- Closes the drain of a garment steamer's boiler. Users take it off by hand now and then to rinse out scale.
- Datum: the spout's mouth, on its axis, in mm.
- Spout: 28 outside, 23.4 bore, with one and a half turns of a rounded thread, 0.7 high and 4 pitch; its first ridge is centred 2.5 behind the mouth.
- Seal: O-ring 24 x 2, pressed on the mouth's end face. It must stay with this part when it is off.
- The spout stands clear of the machine's rear wall by about 14.
- Water up to 100 °C, under a head of less than 0.1 m.
- One per machine, 200,000 a year.

With under 0.01 bar to hold, a light screw cap is enough. I mould it in PP, whose give lets the shallow thread strip off the core, so the tool needs no unscrewing drive.

An inner ring 1.6 mm high does two jobs. The O-ring fits round it and is to stay with the cap. The ring also lands on the spout's mouth and stops the cap when the 2 mm cord is squeezed to 1.6 mm.

The inner ring is 24.6 mm across, so that the O-ring is sure to stay. The O-ring's bore is 24 mm and may come about 0.3 mm large: on a ring of 24.2 mm it could then sit 0.1 mm loose, and fall off or stay on the spout. At 24.6 mm the O-ring is stretched by 2.5%, and still by about 1% when its bore is at its largest.

The skirt is 14 mm deep, which covers the thread and reaches toward the rear wall. Outside it is about 34 mm across, with twelve ribs for wet fingers. Floor and skirt are about 2 mm thick.

The model, in FreeCAD:

```python
"""Drain plug. A screw cap. Its inner ring holds the O-ring and stops on the spout's mouth.
The origin is the inside of the floor, on the axis, 1.6 mm outside the spout's mouth; z points along the spout into the machine."""

import FreeCAD as App
import Part
from FreeCAD import Vector
from math import radians, tan

THIN = 2.2
THREAD_PITCH = 4
DRAIN_R = 14
DRAIN_THREAD_H = 0.7
DRAIN_MOUTH = 1.6
DRAIN_L = 14


def lean(depth, degrees=1):
    return abs(depth) * tan(radians(degrees))


def outline(*points):
    """A closed wire through points of (radius, z)."""
    corners = [Vector(r, 0, z) for r, z in points]
    return Part.makePolygon(corners + corners[:1])


def turned(*points):
    """An outline of (radius, z) revolved about z."""
    return Part.Face(outline(*points)).revolve(Vector(0, 0, 0), Vector(0, 0, 1), 360)


def peg(d, z0, z1, draft=1):
    """A boss or hole that is d across at z0 and narrows toward z1."""
    return Part.makeCone(d / 2, d / 2 - lean(z1 - z0, draft), abs(z1 - z0), Vector(0, 0, z0), Vector(0, 0, z1 - z0))


def thread(root, crest, z):
    """One and a half turns of a shallow bottle thread."""
    sunk, flank = root + (root - crest) / 2, crest + (root - crest) / 10
    path = Part.makeHelix(THREAD_PITCH, 1.5 * THREAD_PITCH, root)
    path.translate(Vector(0, 0, z))
    profile = outline((sunk, z - 1.3), (flank, z - 0.45), (crest, z), (flank, z + 0.45), (sunk, z + 1.3))
    return Part.Wire(path.Edges).makePipeShell([profile], True, True)


bore = DRAIN_R + DRAIN_THREAD_H + 0.2
# the O-ring, 24 in bore, is stretched onto the inner ring, 24.6 across
plug = turned((0, 0), (10.4, 0), (10.6, DRAIN_MOUTH), (12.3, DRAIN_MOUTH), (12.3, 0), (bore - 0.05, 0), (bore + 0.15, DRAIN_L), (bore + 2.2, DRAIN_L),
              (bore + 1.9, -THIN), (0, -THIN))
plug.rotate(Vector(0, 0, 0), Vector(0, 0, 1), 100)
plug = plug.fuse(thread(bore, bore - DRAIN_THREAD_H, DRAIN_MOUTH + 3.8))

# grip ribs
ribs = []
for i in range(12):
    rib = peg(2, DRAIN_L, 0)
    rib.translate(Vector(bore + 2, 0, 0))
    rib.rotate(Vector(0, 0, 0), Vector(0, 0, 1), i * 360 / 12)
    ribs.append(rib)

result = plug.multiFuse(ribs).removeSplitter()
Part.show(result)
```
